In the welded frame of a tow vehicle, one cross plate joins the two side walls, the shelves of the front casters and the bridge that carries the drive unit. It also holds the front of a removable cover. Datum: its front face, the centreline, and the shelves' underside as height 0.

- Side walls: inner faces at ±178.65, each with 6 mm blind holes, 3 deep, at heights 18 and 45, 1.5 behind the datum face.
- Caster shelves, 9.5 thick, meet the front face.
- The bridge meets the rear face at heights 53.5 to 59.85.
- Cover: underside at 77.7, M5 screws 16 behind the face at ±165.
- Cables cross above the bridge, within ±100.
- The bridge can push up with 680 N.
- Indoor; 200 a year.

The bridge needs an upright plate and the cover needs a level seat, so I make both from one bent sheet: 3.04 mm S235, laser cut, with one square bend along the top.

The web starts level with the shelves' underside and, over its middle 280 mm, ends level with the bridge's top at 59.85 mm. Cables then cross without a step. As a beam between the walls it sees 680 × 357 / 8 = 30 N m, which is 17 MPa.

Only the two ends rise to the cover. Each is 38.7 mm wide with a 26 mm flange, and has a 6.4 mm hole for a pressed-in M5 nut, as the sheet is thinner than the screw.

Two small tabs at each end, 4.9 mm high and 2.8 mm long, drop into the walls' blind holes. They locate the plate for welding and nothing shows outside.

CAD program (CadQuery, mm):

```python
"""Pin bulkhead. Heights count from the ground: the shelves' underside, the brief's height 0, is at z = 100."""

import cadquery as cq

COVER = 2.28
SHEET = 3.04
PLATE = 6.35
BEND_R = 3.2
EDGE_BREAK = 0.3  # plates that a hand meets, and that are too long for the tumbler, are brushed at the bench
CLINCH_HOLE = {4: 5.4, 5: 6.4, 6: 8.7}  # sheet that is thinner than its screw takes a clinch nut


def both(x, y):
    """A place and its twin across the centre line, left side first."""
    return [(x, -y), (x, y)]


HALF = 185
HEIGHT = 180
INNER = HALF - PLATE
PIN_BULK_X = 652
BRIDGE_Z = 153.5
BRIDGE_TOP = BRIDGE_Z + PLATE
COVER_UNDER = HEIGHT - COVER
COVER_FRONT_SCREWS = both(668, 165)
CASTER_H = 100
WALL_TAB_W, WALL_TAB_L = 4.9, 2.8
BULKHEAD_TABS = (118, 145)

# the bend's flat ends: where the flange and the web begin
BEND_X = SHEET + BEND_R
BEND_Z = COVER_UNDER - SHEET - BEND_R


def is_rim(edge):
    """An edge of the sheet's outline on either face, not one across its thickness or along the bend."""
    centre = edge.Center()
    return (
        abs(edge.Length() - SHEET) > 1e-3
        and abs(centre.x - BEND_X) > 1e-3
        and abs(centre.z - BEND_Z) > 1e-3
    )


tabs = (
    cq.Workplane("XY")
    .pushPoints([(SHEET / 2, y, z) for z in BULKHEAD_TABS for y in (-INNER, INNER)])
    .box(SHEET, 2 * WALL_TAB_L, WALL_TAB_W)
)

# two tabs carry the middle cover; the cables pass between them
bulkhead = (
    cq.Workplane("XZ")
    .moveTo(26, COVER_UNDER)
    .lineTo(BEND_X, COVER_UNDER)
    .tangentArcPoint((0, BEND_Z), relative=False)
    .lineTo(0, CASTER_H)
    .lineTo(SHEET, CASTER_H)
    .lineTo(SHEET, BEND_Z)
    .tangentArcPoint((BEND_X, COVER_UNDER - SHEET), relative=False)
    .lineTo(26, COVER_UNDER - SHEET)
    .close()
    .extrude(INNER, both=True)
    .cut(
        cq.Workplane("XY", origin=(0, 0, BRIDGE_TOP))
        .box(80, 2 * 140, 30, centered=(True, True, False))
    )
    .union(tabs)
)

# the screw holes are too small for a finger and stay as cut
bulkhead = bulkhead.edges().filter(is_rim).chamfer(EDGE_BREAK)
bulkhead = bulkhead.cut(
    cq.Workplane("XY", origin=(0, 0, COVER_UNDER))
    .pushPoints([(x - PIN_BULK_X, y) for x, y in COVER_FRONT_SCREWS])
    .circle(CLINCH_HOLE[5] / 2)
    .extrude(-SHEET)
)

result = bulkhead
```
